The head closes the liquid side of a diaphragm pump. Datum: pump axis and the air body's joint face; z negative into the head, y down.

- Air body: 78 mm square, eight M3 screws on a 75 mm circle, the first at 22.5°, pulling 2,640 N together into a steel plate at z -15.
- Diaphragm: rim 67.8 mm across and 2.5 mm thick; web from 57 mm in to a 20 mm hub, 18.7 mm along its curve. The hub's face moves from z 0 to -5.
- Side face x 39, z -8.5: at y 26 the inlet nipple, M8 x 1, 17 mm deep, its last 7 mm being 5.9 mm across, with a 4.5 x 1 O-ring near the tip; at y -26 the outlet valve's 7.0 mm stub, 4.5 mm deep, floating on a 5 x 1.5 O-ring.
- Behind, on the axis: a pressure cell 12.5 x 7 mm with a 5 x 1 O-ring in its front face and a 0.5 mm spring behind.

Resist at 0.2 MPa; gas must leave. 1,000 yearly.

Resist fills this part, so it is cut from PTFE plate: milled outside, with face, recess and dish turned in one set-up to keep them true to each other.

The dish falls to a flat 20 mm floor at z -5, which stops the hub. Its curve is 18.7 mm long, like the web, so the web settles without stretching.

The rim lies on a land from 57 to 62 mm diameter, raised 0.2 mm: 2,640 / 467 = 5.7 MPa. The head's face stays 0.4 mm clear of the air body, so the screws load nothing else.

A vertical runnel, 1.8 mm wide and 1 mm below the floor, joins the low inlet to the high outlet and stays open under the diaphragm. The outlet socket is 7.3 mm, for a floating stub. The cell's pocket leaves 1.5 mm of PTFE under the runnel.

CAD program (CadQuery, mm):

```python
"""Pump head. Its face stays clear of the air body, so that the screws press the diaphragm's rim on the raised land, with 6 MPa."""

from math import radians, tan
import cadquery as cq

CLEAR = {2: 2.4, 2.5: 2.9, 3: 3.4, 4: 4.5}
FILTER_VALVE_GAP = 0.5
LAND_H = 0.2
PASSAGE_D = 2.5
PASSAGE_OVERRUN = 1
PASSAGE_SHORT = 0.5
LEAD_IN = 0.7
PUMP_W = 78
PUMP_CHAMFER = 5
HEAD_T = 15
HEAD_GAP = 0.4
HEAD_PORT_Z = -8.5
HEAD_PORT_R = 26
STROKE = 5
DIAPHRAGM_D = 68
DIAPHRAGM_RIM_T = 2.5
DISH_RIM_D = 57
DISH_FLOOR_D = 20
HEAD_LAND_D = 62
DIAPHRAGM_Z = -DIAPHRAGM_RIM_T
RUNNEL_W, RUNNEL_DEPTH, RUNNEL_EDGE_R, HEAD_PASSAGE_D = 1.8, 1, 0.5, 2.9
PUMP_SCREW_R = 37.5
PUMP_SCREW_COUNT = 8
DISH_Z = DIAPHRAGM_Z - STROKE / 2
STUB_L = 5
STUB_END_GAP = 0.2
INLET_SOCKET_D = 6
OUTLET_SOCKET_D = 7.3  # the outlet valve's stub floats in it on an O-ring, as the valve is screwed to the steel plate, which alone sets its height
NIPPLE_THREAD = 8
NIPPLE_PITCH = 1
NIPPLE_STUD_L = 17
PORT_THREAD_L = 11.5
PORT_CORE_L = 13
CELL_D = 12.5
CELL_L = 7
POCKET_PLAY = 0.1
CELL_SPRING_H = 0.5


def turned(place, points):
    """A round feature about the z of a place, from the (radius, height) corners of its half section."""
    return cq.Workplane("XZ").polyline(points).close().revolve(360, (0, 0, 0), (0, 1, 0)).val().moved(place)


def drill(place, d, depth):
    """A hole that runs down the -z of a place and ends in the drill's point."""
    point = d / 2 / tan(radians(59))
    return turned(place, [(0, 0), (d / 2, 0), (d / 2, -depth), (0, -depth - point)])


def bore(place, d, depth):
    """A flat-bottomed hole that runs down the -z of a place."""
    return cq.Workplane("XY").circle(d / 2).extrude(-depth).val().moved(place)


def dish():
    """The liquid side of the chamber, from the head's face in to its flat floor; at the rim it bends as the diaphragm's web does."""
    rim_r, floor_r = DISH_RIM_D / 2, DISH_FLOOR_D / 2
    share = 0.25
    bend = (rim_r + share * (floor_r - rim_r), DIAPHRAGM_Z + share * (DISH_Z - DIAPHRAGM_Z))
    return (
        cq.Workplane("XZ")
        .moveTo(0, -HEAD_GAP)
        .lineTo(DIAPHRAGM_D / 2, -HEAD_GAP)
        .lineTo(DIAPHRAGM_D / 2, DIAPHRAGM_Z)
        .lineTo(rim_r, DIAPHRAGM_Z)
        .tangentArcPoint(bend, relative=False)
        .tangentArcPoint((floor_r, DISH_Z), relative=False)
        .lineTo(0, DISH_Z)
        .close()
        .revolve(360, (0, 0, 0), (0, 1, 0))
    )


def stub_socket(place, d, mouth, tip):
    """A lead-in and a bore, for a stub whose tip lies so deep."""
    r = d / 2
    end = -tip - STUB_END_GAP
    return turned(place, [(0, -mouth), (r + LEAD_IN * tan(radians(30)), -mouth), (r, -mouth - LEAD_IN), (r, end), (0, end)])


def runnel():
    """The runnel keeps inlet and outlet open under the diaphragm."""
    return cq.Workplane("XY").slot2D(2 * HEAD_PORT_R + RUNNEL_W, RUNNEL_W, 90).extrude(DISH_Z - RUNNEL_DEPTH)


HEAD_INLET, HEAD_OUTLET = HEAD_PORTS = [
    cq.Location(cq.Plane((PUMP_W / 2, side * HEAD_PORT_R, HEAD_PORT_Z), (0, 1, 0), (1, 0, 0))) for side in (1, -1)
]
RUNNEL_ENDS = [cq.Location((0, side * HEAD_PORT_R, 0)) for side in (-1, 1)]
CELL_POCKET = cq.Location(cq.Plane((0, 0, -HEAD_T), (1, 0, 0), (0, 0, -1)))

head = (
    cq.Workplane("XY", origin=(0, 0, -HEAD_T))
    .rect(PUMP_W, PUMP_W)
    .extrude(HEAD_T - HEAD_GAP)
    .edges("|Z")
    .chamfer(PUMP_CHAMFER)
    .faces(">Z")
    .workplane(origin=(0, 0, 0))
    .polarArray(PUMP_SCREW_R, 180 / PUMP_SCREW_COUNT, 360, PUMP_SCREW_COUNT)
    .hole(CLEAR[3])
)
head = head.cut(dish())
head = head.cut(
    cq.Workplane("XY", origin=(0, 0, DIAPHRAGM_Z)).circle(DIAPHRAGM_D / 2).circle(HEAD_LAND_D / 2).extrude(-LAND_H)
)
head = head.cut(runnel())
head = head.edges(
    cq.selectors.BoxSelector(
        (-RUNNEL_W, -DISH_RIM_D / 2, DISH_Z - RUNNEL_DEPTH / 2),
        (RUNNEL_W, DISH_RIM_D / 2, 0),
        boundingbox=True,
    )
).fillet(RUNNEL_EDGE_R)

for place in RUNNEL_ENDS:
    head = head.cut(drill(place, PASSAGE_D, PASSAGE_OVERRUN - HEAD_PORT_Z))
for place in HEAD_PORTS:
    head = head.cut(drill(place, HEAD_PASSAGE_D, PUMP_W / 2 - PASSAGE_SHORT))
head = head.cut(bore(HEAD_INLET, NIPPLE_THREAD - NIPPLE_PITCH, PORT_CORE_L))
head = head.cut(bore(HEAD_INLET, NIPPLE_THREAD, PORT_THREAD_L))
head = head.cut(stub_socket(HEAD_INLET, INLET_SOCKET_D, PORT_CORE_L, NIPPLE_STUD_L))
head = head.cut(stub_socket(HEAD_OUTLET, OUTLET_SOCKET_D, 0, STUB_L - FILTER_VALVE_GAP))
head = head.cut(bore(CELL_POCKET, CELL_D + POCKET_PLAY, CELL_L + CELL_SPRING_H))
head = head.cut(bore(CELL_POCKET, PASSAGE_D, HEAD_T))

result = head
```
